Two of these per toy, 200,000 a year, connect a row of three button cells in a small robot's head and carry up to 150 mA. The cells are 11.6 mm across and the row measures 15.0 to 16.2 mm; it lies between end walls 20.5 mm apart, each with a groove 8.1 mm wide and 0.6 mm deep, opening to a 5 mm wide mouth toward the cells. From the axis of their 12 mm bay the floor is 10.2 mm down, 1.1 mm thick, with a slot 2.8 × 0.8 mm at the wall, and the battery door is 6 mm up; a 0.7 mm lead is soldered on below the plastic floor.

The row's length varies by 1.2 mm, so each contact needs a long, soft spring in little more than 2 mm of depth. Spring steel strip, 0.3 mm thick, gives plate, spring and solder tab in one stamping. Nickel plating keeps the contact resistance low.

The 8 mm plate slides into the groove. A leaf 3.6 mm wide with a 10 mm straight arm is cut from its middle and rises through the mouth. At about 10 degrees it would only just touch the longest row: it would press on no cells, and the shortest row would lie 1.2 mm loose. So the leaf is bent 7.5 degrees steeper, to about 18 degrees; the cells then push it back by 0.75 to 1.35 mm. With its root held fast, the leaf has a stiffness of 3 × 206,000 MPa × 0.0081 mm⁴ / (10 mm)³ = 5.0 N/mm, which makes 3.8 to 6.8 N over the range of cells; the plate gives a little in its groove, so I expect less, still to be measured. At the top of that, 6.8 N × 10 mm / 0.054 mm³ = 1,260 MPa, so the strip must be hardened to a yield strength of at least 1,400 MPa. The leaf's tip curls back by 70 degrees, so that even unpressed its end is 2.1 mm from the end wall, behind the longest row at 2.15 mm, and cells slide past it without catching.

A 2.4 mm tab drops through the slot and is bent by 50 degrees under the floor, which locks the contact in. Its 0.9 mm eye stands nearly 4 mm clear, so soldering does not melt the plastic.

CAD program (build123d, mm):

```python
"""Cell contact. A plate with a long lanced leaf; its tab goes through the floor of the bay and is bent over under it.

Drawn lying on its back: x = 0 is level with the axis of the bay, +x is up toward the door, and +z points from the end wall to the cells.
"""

import math
from build123d import *

LEAD_HOLE = 0.9
CELL_H = 5.4
CELLS = 3
BAY_L = 20.5
BAY_WALL = 1.1
CONTACT_T, CONTACT_W, CONTACT_FOOT, CONTACT_TOP, CONTACT_CORNER, CONTACT_BEND_R = 0.3, 8, -10.2, 5.3, 0.5, 1.2  # foot and top from the axis of the bay
TAB_W = 2.4
TAB_L = 8
TAB_BEND = 50
LEAF_W, LEAF_SLOT, LEAF_RELIEF, LEAF_ROOT, LEAF_L, LEAF_TIP = 3.6, 0.5, 0.25, -8.7, 10, 1
LEAF_RETURN, LEAF_FREE = 70, 7.5  # angles; the leaf is bent back by 1.35 with the longest row of cells and by 0.75 with the shortest


def leaf_angle():
    """The slope of the free leaf: steeper by LEAF_FREE than where its crest just reaches the longest row of cells, without force."""
    reach, angle = (BAY_L - CELLS * CELL_H) / 2 - CONTACT_T, 0.0
    for _ in range(20):
        angle = math.asin((reach - (2 * CONTACT_BEND_R + CONTACT_T) * (1 - math.cos(angle))) / LEAF_L)
    return math.degrees(angle) + LEAF_FREE


BEND_MIDDLE = CONTACT_BEND_R + CONTACT_T / 2
LEAF_FLAT = LEAF_L + LEAF_TIP + math.radians(leaf_angle() + LEAF_RETURN) * BEND_MIDDLE
TAB_FOLD = CONTACT_FOOT - BAY_WALL + 0.55  # the bend begins in the slot, so that the tab bears on its edge
TAB_FOOT = TAB_L + TAB_FOLD - CONTACT_FOOT - math.radians(TAB_BEND) * BEND_MIDDLE
TAB_EYE = Pos(TAB_FOLD, 0, CONTACT_T / 2 + BEND_MIDDLE) * Rot(Y=TAB_BEND) * Pos(TAB_W / 2 - TAB_FOOT, 0, -BEND_MIDDLE)
folded = True

rise, tab_end = leaf_angle(), TAB_FOLD if folded else CONTACT_FOOT - TAB_L
with BuildPart() as contact:
    with BuildSketch():
        with Locations((CONTACT_FOOT, 0)):
            RectangleRounded(CONTACT_TOP - CONTACT_FOOT, CONTACT_W, CONTACT_CORNER, align=(Align.MIN, Align.CENTER))
            Rectangle(CONTACT_FOOT - tab_end, TAB_W, align=(Align.MAX, Align.CENTER))
        with Locations((LEAF_ROOT - LEAF_RELIEF, 0)):
            Rectangle(LEAF_RELIEF + LEAF_FLAT + LEAF_SLOT, LEAF_W + 2 * LEAF_SLOT, align=(Align.MIN, Align.CENTER), mode=Mode.SUBTRACT)
            Rectangle(LEAF_RELIEF, LEAF_W, align=(Align.MIN, Align.CENTER))
    extrude(amount=CONTACT_T)
    with BuildLine(Plane.XZ) as leaf:
        root = JernArc((LEAF_ROOT, CONTACT_T / 2), (1, 0), BEND_MIDDLE, rise)
        arm = Line(root @ 1, root @ 1 + (root % 1) * LEAF_L)
        crest = JernArc(arm @ 1, arm % 1, BEND_MIDDLE, -LEAF_RETURN)
        Line(crest @ 1, crest @ 1 + (crest % 1) * LEAF_TIP)
    with BuildSketch(Plane.YZ.offset(LEAF_ROOT)):
        Rectangle(LEAF_W, CONTACT_T, align=(Align.CENTER, Align.MIN))
    sweep(path=leaf.line)
    if folded:
        with BuildLine(Plane.XZ) as tab:
            fold = JernArc((TAB_FOLD, CONTACT_T / 2), (-1, 0), BEND_MIDDLE, -TAB_BEND)
            Line(fold @ 1, fold @ 1 + (fold % 1) * TAB_FOOT)
        with BuildSketch(Plane.YZ.offset(TAB_FOLD)):
            Rectangle(TAB_W, CONTACT_T, align=(Align.CENTER, Align.MIN))
        sweep(path=tab.line)
    with Locations(TAB_EYE if folded else (tab_end + TAB_W / 2, 0)):
        Hole(LEAD_HOLE / 2, 2 * CONTACT_T)

result = contact.part
```
